An armchair's seat turns on a 25 mm spindle, and this part is the fixed centre that holds the spindle's bearings and joins four steel leg brackets, each 12 mm thick and cut to meet it. With zero at the lower face of the thrust bearing (42 mm outside, 11 mm high, its top 3 mm turning), two sintered bushes 25 x 30 x 20 mm go below, the brackets join between -33 and -73 mm, a washer on the spindle has its top at -73.5 mm and needs 0.5 mm of end play, the seat's steelwork passes at +19 mm, and the wooden legs end 30 mm from the axis. It carries 1,080 N downward with 279 N m of tilt in dry rooms, and 2,000 are needed a year.

The part must hold bushes and bearing in line and accept welded brackets, so I turn it from thick-walled S355 tube. The 48.3 mm size surrounds the 42 mm bearing and leaves almost 6 mm to the legs for the welds.

It is 80 mm long: 73 mm below the bearing, which gives the end play, and 7 mm above, which stops 1 mm short of the turning washer. With one bush at each end of the 30 mm bore, their centres are 53 mm apart, and the tilt loads each with 279 / 0.053 = 5.3 kN, or 10.5 MPa.

A 42.04 mm seat, 3 mm high, centres the bearing. Above it the recess opens to 43 mm to clear the cage, with 2.65 mm of wall left. Short tapers lead the bushes and the bearing in.

Bore and seat are finished after welding, which would distort them, and masked during powder coating.

The model, in OpenSCAD:

```openscad
// Hub. Here z = 0 is its lower end; the lower face of the thrust bearing, the brief's zero, is at z = 73.

$fn = 96;

FRAME_Z = 358; // underside of the frame
HUB_D = 48.3;
HUB_Z = 258;
LEAD_L = 1;
LEAD = 0.4;
RECESS_D = 43;
RECESS_H = 7;
HOUSING_D = 42.04;
HOUSING_H = 3;
BUSH_D = 30;
SHOULDER_H = 8;
BEARING_H = 11;
PLATE_T = 8;
PLATE_Z = FRAME_Z - PLATE_T;
BEARING_Z = PLATE_Z - SHOULDER_H - BEARING_H;

HUB_FLOOR = BEARING_Z - HUB_Z;
HUB_H = HUB_FLOOR + RECESS_H;

// A bore for the two bushes, a seat for the housing washer of the 51105 bearing, and a recess round its cage
module hub() {
    r = BUSH_D / 2;
    recess = RECESS_D / 2;
    housing = HOUSING_D / 2;
    step = HUB_FLOOR + HOUSING_H;

    rotate_extrude()
        polygon([
            [r + LEAD, 0],
            [HUB_D / 2, 0],
            [HUB_D / 2, HUB_H],
            [recess, HUB_H],
            [recess, step + LEAD_L],
            [housing, step],
            [housing, HUB_FLOOR],
            [r + LEAD, HUB_FLOOR],
            [r, HUB_FLOOR - LEAD_L],
            [r, LEAD_L]
        ]);
}

hub();
```
